Plugs on a motor starter must not go into the wrong base, so both halves have three blind holes, 3 mm across at the mouth and 6 mm deep, that face each other. A pin pressed into one half must enter an empty hole in its partner, but meet another pin head on in a wrong one, and stop the plug while its live blades, which stand 7.3 mm out of its face, are still clear of the base. A hand may push with 50 N; each unit takes nine pins, 27,000 a year.

Two noses that meet have to hold the halves more than 7.3 mm apart. At 5.5 mm each they hold them 11 mm apart, so the blades stop 3.7 mm short of the base. In an empty hole the same nose has 0.5 mm left at the bottom.

The nose is 2.5 mm thick at its root, loose in a 3 mm hole, and tapers toward its tip. The shank reaches to the hole's floor, 6 mm down. It is 2.9 mm across at the top and tapers with the hole, so it is 0.1 mm smaller all the way down. Four pointed ribs hold it, the corners of a square that runs through the shank. They are 5 mm long and 0.2 mm wide at the root, reach out to 3.09 mm at the top, and taper with the hole too. A plain round shank of 3.09 mm would be too much: the halves are of BMC, which tears at about 40 MPa, and 3% of interference on a solid pin presses on the hole's wall with some 100 MPa. Such a pin would crack the wall or stick before it is home. Of the ribs only the crests are crushed, 1.8 mm² in all; at 150 MPa that is 6 MPa spread round the hole, and the pin stays in without glue. Both ends are chamfered 0.4 mm to find their holes.

Glass-filled PA6 insulates and is stiff: 50 N on the tip's flat, 1.5 mm across, is 28 MPa. It is injection moulded, gated at the shank's end, where the mark disappears in the hole.

The part in build123d (millimetres):

```python
"""Coding pin. A base has one, and its plug one in each of the other two places: in a wrong base two noses meet before the blades touch."""

from math import radians, tan
from build123d import *

DRAFT, FINE_DRAFT = 1, 0.6
EDGE_BREAK = 0.4
CODE_HOLE = (3, 6)
CODE_NOSE = (2.5, 5.5)
CODE_PRESS = 0.09  # of the ribs' crests alone: a full round shank would crack the hole
CODE_SHANK, CODE_RIB_L = 2.9, 5


def lay(solid, span, axis, mode):
    """Adds a feature that was grown from z = 0 to the piece in hand, from span[0] toward span[1] along the axis."""
    plane, sense = {"X": (Plane.YZ, 1), "Y": (Plane.XZ, -1), "Z": (Plane.XY, 1)}[axis]
    if (span[1] - span[0]) * sense < 0:
        solid = solid.mirror(Plane.XY)
    add(plane.offset(sense * span[0]).location * solid, mode=mode)


def boss(points, d, span, axis="Z", draft=0, mode=Mode.ADD):
    length = abs(span[1] - span[0])
    with BuildPart() as feature:
        with Locations(*[(u, v, length / 2) for u, v in points]):
            if draft:
                Cone(d / 2, d / 2 - length * tan(radians(draft)), length)
            else:
                Cylinder(d / 2, length)
    lay(feature.part, span, axis, mode)


AXIS = [(0, 0)]

with BuildPart() as pin:
    boss(AXIS, CODE_SHANK, (0, -CODE_HOLE[1]), draft=FINE_DRAFT)
    for z in (CODE_RIB_L, 0):  # a square's corners are the crush ribs, and taper with the hole
        with BuildSketch(Plane.XY.offset(-z)):
            RegularPolygon((CODE_HOLE[0] + CODE_PRESS) / 2 - z * tan(radians(FINE_DRAFT)), 4, rotation=45)
    loft(ruled=True)
    boss(AXIS, CODE_NOSE[0], (0, CODE_NOSE[1]), draft=DRAFT)
    ends = pin.edges().filter_by(GeomType.CIRCLE).sort_by(Axis.Z)
    chamfer([ends[0], ends[-1]], EDGE_BREAK)

result = pin.part
```
